This is the back half of a burette's head, fixed to the drive frame and carrying the front half with its display and keys. With zero at the rack's vertical axis and the handwheel axle's height, the halves meet 12 mm behind, on an outline 44 mm wide at the foot, 60.4 mm at the axle and 57.2 mm near the top, from 139 mm below to 44.5 mm above; the frame's two screw holes are 20.5 mm behind, 21 mm up and 18 mm apart, and the front half's four screw bosses end 17 mm in front, at 20.6 mm to each side and 48.5 mm down, and 22 mm to each side and 31 mm up. A 36 mm sleeve enters below and a 22 mm bellows neck above, both on the rack's axis through slots in the front half, the axle crosses 7.8 mm behind and a gear reaches 24.8 mm. It sees reagent splashes and 3.5 N key presses; 2,000 a year.

The shell must cover the drive, hang on the frame and hold the front half on. I mould it in ASA, which is tough and keeps its colour, with 2.5 mm walls and draft towards the back.

The gear sets the depth. Its teeth reach 24.8 mm behind the rack, so the inner face is at 27.5 mm and the outside at 30 mm.

Four tubes run forward to the front half's bosses. The screw heads sit in wells 15.5 mm deep, so 38 mm screws are long enough. Two short bosses inside the back meet the frame.

The lower left tube, seen from the front, passes under the frame, whose underside is 43.5 mm below the axle. Fully round, it would reach up to 43.45 mm at the frame's back, and they would overlap by 0.05 mm. So this tube has a flat on top, there 43.8 mm below the axle, which leaves 0.3 mm free and about 1.4 mm of wall over the well. The flat has the same draft as the tube, so the gap only grows towards the front.

At the foot a screw would run into the sleeve: only about 1.5 mm is free between it and each side wall. Two thin hooks with 0.6 mm barbs close the seam there instead.

A 2 mm lip enters the front half, with 0.15 mm of clearance, and makes a stepped path for splashes. It is cut away at the axle and hooks. Tongues fill the front half's slots round the sleeve and bellows, leaving round openings.

The model, in FreeCAD:

```python
"""Rear shell."""

import FreeCAD as App
import Part
from FreeCAD import Vector
from math import cos, radians, sqrt, tan

DRAFT = 1
FINE_DRAFT = 0.5  # on long cores and bosses
SLEEVE_R = 18
WALL, SEAM_Y, BACK_Y, EDGE_R = 2.5, 12, 30, 2.5
HEAD_BOTTOM, WAIST, HEAD_CORNER, HEAD_TOP = -139, -90.5, 41, 44.5
FOOT_W, BELLY_W, BROW_W = 22, 30.2, 28.6  # half widths at the seam
LIP_H = 2
HOOK_X, HOOK_T, HOOK_W, HOOK_Z, HOOK_TIP, HOOK_CATCH, HOOK_BARB = 18.7, 1.1, 5, -131, 3, 5.3, 0.6  # close the seam at the foot
BOSS_D, PILOT_D, CLEAR_D = 6, 2.4, 3.2  # for tapping screws 2.9
CASE_SCREWS, CASE_JOINT_Y, WELL_D = [(s * x, z) for s in (-1, 1) for x, z in ((20.6, -48.5), (22, 31))], -17, 6.4
MODULE = 0.8
PINION_TEETH = 17
GEAR_TEETH = 35
RACK_D = 8
PITCH_R = MODULE * PINION_TEETH / 2
LAY_Y = RACK_D / 2 - MODULE + PITCH_R
CENTRES = MODULE * (PINION_TEETH + GEAR_TEETH) / 2
MESHES = [radians(3 * 360 / (2 * PINION_TEETH)), radians(7 * 360 / (PINION_TEETH + GEAR_TEETH))]  # here all wheels mesh with a tooth pointing forward
IDLER_Y = LAY_Y - CENTRES * cos(MESHES[1])
AXLE_Y = IDLER_Y + 2 * PITCH_R * cos(MESHES[0])
FRAME_Y = (-15, 20.5)
FRAME_BOTTOM, FRAME_GAP = -43.5, 0.3  # the lower left screw's tube passes under the frame
EAR_SCREWS = [(-9, 21), (9, 21)]
COLLAR_R = 11


def prism(points, way):
    return Part.Face(Part.makePolygon(points + points[:1])).extrude(way)


def post(at, way, d, length, draft=FINE_DRAFT):
    """A boss or hole that widens from its tip at the given place."""
    return Part.makeCone(d / 2, d / 2 + length * tan(radians(draft)), length, Vector(*at), Vector(*way))


def cored(at, way, d, depth):
    """A moulded hole that narrows from its mouth at the given place."""
    return Part.makeCone(d / 2, d / 2 - depth * tan(radians(FINE_DRAFT)), depth, Vector(*at), Vector(*way))


def arc_points(centre, radius, start, end):
    """Start, middle and end of the arc between two unit directions from its centre."""
    middle = (start + end).normalize()
    return [centre + d * radius for d in (start, middle, end)]


def head_outline(inset, y=SEAM_Y, shrink=0.0):
    """The housing's outline at this y, with rounded corners; shrink offsets the finished outline inwards."""
    foot, brow, bottom, corner = FOOT_W - inset, BROW_W - inset, HEAD_BOTTOM + inset, HEAD_CORNER - 0.9 * inset
    side = Part.Circle(Vector(foot, y, WAIST), Vector(BELLY_W - inset, y, 0), Vector(brow, y, corner))
    top = Part.Circle(Vector(brow, y, corner), Vector(0, y, HEAD_TOP - inset), Vector(-brow, y, corner))
    side_c, side_r = side.Center, side.Radius
    top_c, top_r = Vector(0, y, top.Center.z), top.Radius
    corner_r, waist_r = 4 - inset, 30 + inset

    # centres of the corner roundings
    foot_c = Vector(foot - corner_r, y, bottom + corner_r)
    waist_x = foot + waist_r
    waist_c = Vector(waist_x, y, side_c.z - sqrt((side_r + waist_r) ** 2 - (waist_x - side_c.x) ** 2))
    a, b = side_r - corner_r, top_r - corner_r
    between = top_c - side_c
    d = between.Length
    u = between * (1 / d)
    k = (a * a - b * b + d * d) / (2 * d)
    brow_c = side_c + u * k + Vector(-u.z, 0, u.x) * sqrt(a * a - k * k)

    # directions in which the arcs touch
    low = (waist_c - side_c).normalize()
    high = (brow_c - side_c).normalize()
    crown = (brow_c - top_c).normalize()
    right = [
        arc_points(foot_c, corner_r - shrink, Vector(0, 0, -1), Vector(1, 0, 0)),
        arc_points(waist_c, waist_r + shrink, Vector(-1, 0, 0), low * -1),
        arc_points(side_c, side_r - shrink, low, high),
        arc_points(brow_c, corner_r - shrink, high, crown),
    ]
    left = [[Vector(-p.x, p.y, p.z) for p in reversed(arc)] for arc in reversed(right)]
    arcs = right + [arc_points(top_c, top_r - shrink, crown, Vector(-crown.x, 0, crown.z))] + left
    edges = []
    for arc, after in zip(arcs, arcs[1:] + arcs[:1]):
        edges.append(Part.Arc(*arc).toShape())
        if (after[0] - arc[2]).Length > 1e-6:
            edges.append(Part.makeLine(arc[2], after[0]))
    return Part.Wire(edges)


def head_body(inset, y, length):
    """The drafted body from the outline at this y; a negative length goes to the front."""
    return Part.makeLoft([head_outline(inset, y), head_outline(inset, y + length, abs(length) * tan(radians(DRAFT)))], True, True)


def rear_body(inset=0):
    body = head_body(inset, SEAM_Y, BACK_Y - SEAM_Y - inset)
    if not inset:
        body = body.makeFillet(EDGE_R, [e for e in body.Edges if e.CenterOfMass.y > BACK_Y - 0.01])
    return body


def notches(gap, start):
    """The tongues that close the open slots for sleeve and bellows from that share of the radius back."""
    cuts = []
    for radius, z in ((SLEEVE_R + 0.1, HEAD_BOTTOM - 1), (COLLAR_R, HEAD_TOP - 5)):
        half = [(radius - gap + k * tan(radians(DRAFT)), k) for k in (radius * start, SEAM_Y)]
        points = half + [(-x, k) for x, k in reversed(half)]
        cuts.append(prism([Vector(x, k, z) for x, k in points], Vector(0, 0, 6)))
    return cuts


def passages():
    """The round openings for sleeve and bellows."""
    return [
        Part.makeCylinder(SLEEVE_R + 0.1, 6, Vector(0, 0, HEAD_BOTTOM - 1)),
        Part.makeCylinder(COLLAR_R, 6, Vector(0, 0, HEAD_TOP - 5)),
    ]


def axle_slot():
    x, y, r = -BELLY_W - 1, AXLE_Y - 0.5, 3.55
    start, end = Vector(x, y, -3.5), Vector(x, y, 3.5)
    foot = Part.Arc(start, Vector(x, y - r + sqrt(r ** 2 - 3.5 ** 2), 0), end).toShape()
    sides = Part.makePolygon([end, Vector(x, SEAM_Y, 3.8), Vector(x, SEAM_Y, -3.8), start])
    return Part.Face(Part.Wire([foot] + sides.Edges)).extrude(Vector(2 * (BELLY_W + 1), 0, 0))


def wells():
    return [post((x, SEAM_Y + WALL, z), (0, 1, 0), WELL_D, BACK_Y - SEAM_Y, DRAFT) for x, z in CASE_SCREWS]


def tube_flat():
    """What the lower left tube loses on top to clear the frame; the flat has the tube's draft."""
    x, top = CASE_SCREWS[0][0] - WELL_D, FRAME_BOTTOM + 2
    flat = [(y, FRAME_BOTTOM - FRAME_GAP + (y - FRAME_Y[1]) * tan(radians(DRAFT))) for y in (SEAM_Y - 1, BACK_Y + 1)]
    points = flat + [(BACK_Y + 1, top), (SEAM_Y - 1, top)]
    return prism([Vector(x, y, z) for y, z in points], Vector(2 * WELL_D, 0, 0))


def hook(s):
    """The hook on one side, with its barb and web."""
    sections = []
    for y in (HOOK_TIP, BACK_Y - 1):
        grow = (y - HOOK_TIP) * tan(radians(FINE_DRAFT))
        w, h = HOOK_T / 2 + grow, HOOK_W / 2 + grow
        corners = [(-w, -h), (w, -h), (w, h), (-w, h), (-w, -h)]
        sections.append(Part.makePolygon([Vector(s * HOOK_X + x, y, HOOK_Z + z) for x, z in corners]))
    parts = []
    # the barb, and the web to the wall
    for points in ([(0, HOOK_TIP), (HOOK_T / 2, HOOK_TIP), (HOOK_T / 2 + HOOK_BARB, HOOK_CATCH - 0.4), (HOOK_T / 2 + HOOK_BARB, HOOK_CATCH), (0, HOOK_CATCH)],
                   [(0, SEAM_Y), (HOOK_T, SEAM_Y), (HOOK_T, BACK_Y - 2), (0, BACK_Y - 2)]):
        parts.append(prism([Vector(s * (HOOK_X + x), y, HOOK_Z - HOOK_W / 2) for x, y in points], Vector(0, 0, HOOK_W)))
    return Part.makeLoft(sections, True, True).fuse(parts)


back = (0, 1, 0)

room = rear_body(WALL)
tubes = [post((x, SEAM_Y, z), back, WELL_D + 3.4, BACK_Y - SEAM_Y, DRAFT) for x, z in CASE_SCREWS]
tubes[0] = tubes[0].cut(tube_flat())
room = room.cut(tubes)
room = room.cut([post((x, FRAME_Y[1], z), back, BOSS_D, 10, DRAFT) for x, z in EAR_SCREWS])

front = head_body(0, SEAM_Y, -SEAM_Y)
rim = Part.Face(head_outline(WALL / 2 + 0.15)).extrude(Vector(0, -LIP_H, 0))
rim = rim.fuse([front.common(n) for n in notches(0.15, 0.4)])
rim = rim.cut(head_body(WALL - 0.3, 0, SEAM_Y + 1))
rim = rim.cut(axle_slot())
rim = rim.cut(Part.makeBox(4 * FOOT_W, 4 * LIP_H, HOOK_W + 2, Vector(-2 * FOOT_W, SEAM_Y - 2 * LIP_H, HOOK_Z - HOOK_W / 2 - 1)))

shell = rear_body().cut(room)
shell = shell.fuse(rim)
shell = shell.fuse([post((x, CASE_JOINT_Y, z), back, BOSS_D - 0.2, SEAM_Y - CASE_JOINT_Y) for x, z in CASE_SCREWS])
shell = shell.fuse([hook(s) for s in (-1, 1)]).removeSplitter()
shell = shell.cut(wells() + passages())
shell = shell.cut([post((x, SEAM_Y + WALL, z), (0, -1, 0), CLEAR_D - 0.1, SEAM_Y + WALL - CASE_JOINT_Y) for x, z in CASE_SCREWS])
shell = shell.cut([cored((x, FRAME_Y[1], z), back, PILOT_D, 7.7) for x, z in EAR_SCREWS])

result = shell.removeSplitter()
Part.show(result)
```
